We need the lower cover of the robot's mist head, on top of the lifting mast. Heights are above the mast's cap plate, which is 164 across.

The cover stands on the cap. Three posts at radius 66 (0, 120, 240°) rise from 8 mm spacers, 3 high, with 15 mm washers on top. Three 7 mm screw heads stand at radius 63, between the posts. More screw heads and the lamp leads lie within radius 55.5, and the cover must drop over them.

At 188 a light ring goes on, 370 across, with a lip of 362 that dips 3 inside. At 134 to 138 a round plate with a foam rim, 288 across, has to seal against the inside. A blower above it draws 8 m³/h from below.

Stowed, the lowest 55 sinks through a hole of 170 and, just under it, a wiper ring with a bore of 166, which then lies at 50 to 52. Round the hole stands a rubber safety edge, 12 high and also 170 inside, which stops the descent if anything is pinched there. Fingers need 25 mm round the head in a well 256 across. 300 a year.

The cover carries almost nothing, since the posts take the head's weight. So it is a 3 mm ASA shell, vacuum formed upside down, then opened and drilled on the mill and painted.

It starts as a neck of 162 to 165 across, which slips through the 166 wiper with 1 mm to spare a side, and flares from about 56 upward to 370 at the light ring. At the top of the safety edge it is 167 across, 1.5 clear a side. The flare keeps fingers' room in the well. At the plate's height its inside is 288 across, so the foam rim closes on it all round.

The floor is 3 thick, level with the spacers. It does not come so from the tool: the shell has 1.8 times the area of the disc that it is drawn from, so it takes sheet of about 5.5, and the floor, which meets the tool first, stays thicker than 3. Its underside is milled down to 3 before the holes are drilled; left proud, it would take the posts' clamping. The neck's outside also faces away from the tool, and next to the thick floor its wall can come out over 3; at 4 it would rub in the wiper. So in the same set-up the neck is milled round to its drawn size, up to 67, the top of the safety edge, wherever it stands proud. The posts clamp metal on metal, and their washers hold the floor without crushing it. Six holes of 8.5 clear the spacers and the screw heads. The middle is open to 112, over the leads and the inner screws.

Air enters through 72 holes of 3.5 in the front of the flare, below the plate. They add up to 690 mm², so 8 m³/h passes at about 3 m/s.

The model, in CadQuery:

```python
"""Head bowl. z is the height above the ground that the robot stands on; the upper face of the mast's cap lies at BOWL_Z. The front is -y, and bearings run from there toward +x."""

import math
import cadquery as cq

FAR = 600  # longer than any cut has to reach
WALL = 3  # all formed covers
TRIM_PLAY = 0.1
FLAP_BEARINGS = (60, 180, 300)
AIR_BEARINGS = (120, 240)
NECK_R = 82
BOWL_Z = 1487
HEAD_R = 185
RING_Z = 1675
BOWL_LINE = [(0, BOWL_Z), (NECK_R - 1, BOWL_Z, 5), (NECK_R + 0.5, 1563, 45), (HEAD_R - 0.5, 1656, 36), (HEAD_R + 1, 1720), (0, 1720)]
VENT_ROWS = [(96, 7), (104, 11), (112, 13), (120, 15), (128, 15), (136, 11)]  # holes in the bowl: radius, count
VENT_STEP = 5.5
VENT_D = 3.5


def sin(a): return math.sin(math.radians(a))


def cos(a): return math.cos(math.radians(a))


def polar(r, bearing): return (r * sin(bearing), -r * cos(bearing))


BOWL_WAY = 112
MAST_BEARINGS, RIB_BEARINGS = (0, *AIR_BEARINGS), FLAP_BEARINGS
RIB_PORT_R = 63
RIB_PORTS = [polar(RIB_PORT_R, b) for b in RIB_BEARINGS]
HEAD_POSTS = [polar(66, b) for b in MAST_BEARINGS]
BOWL_HOLE = 8.5


def outline(corners):
    """A closed wire in the XZ plane through corners (radius, height) or (radius, height, rounding)."""
    wire = cq.Wire.makePolygon([cq.Vector(c[0], 0, c[1]) for c in corners], close=True)
    for x, z, r in (c for c in corners if len(c) > 2):
        place = cq.Vector(x, 0, z)
        corner = min(wire.Vertices(), key=lambda v: (v.Center() - place).Length)
        wire = wire.fillet2D(r, [corner])
    return wire


def spun(corners, inset=0):
    """The solid of revolution about z of corners (radius, height, rounding); with inset, the room inside a wall of that thickness, which also leaves a core of that radius about the axis."""
    profile = cq.Workplane("XZ").add(outline(corners)).toPending()
    if inset:
        profile = profile.offset2D(-inset, "intersection")
    return profile.revolve(360, (0, 0, 0), (0, 1, 0))


def vent_holes():
    return [polar(r, (i - (n - 1) / 2) * VENT_STEP) for r, n in VENT_ROWS for i in range(n)]


low, high = BOWL_Z - 1, RING_Z - TRIM_PLAY

bowl = (
    spun(BOWL_LINE)
    .cut(spun(BOWL_LINE, WALL))
    .intersect(cq.Workplane(origin=(0, 0, low)).box(FAR, FAR, high - low, centered=(True, True, False)))
    .copyWorkplane(cq.Workplane("XY", origin=(0, 0, RING_Z)))
    .pushPoints(vent_holes())
    .circle(VENT_D / 2)
    .cutBlind(-(RING_Z - BOWL_Z - 20))
    .pushPoints(RIB_PORTS + HEAD_POSTS)
    .circle(BOWL_HOLE / 2)
    .cutBlind(-FAR)  # clear of the screws in the mast's cap, and of the posts' spacers
    .pushPoints([(0, 0)])
    .circle(BOWL_WAY / 2)
    .cutBlind(-FAR)
)

result = bowl
```
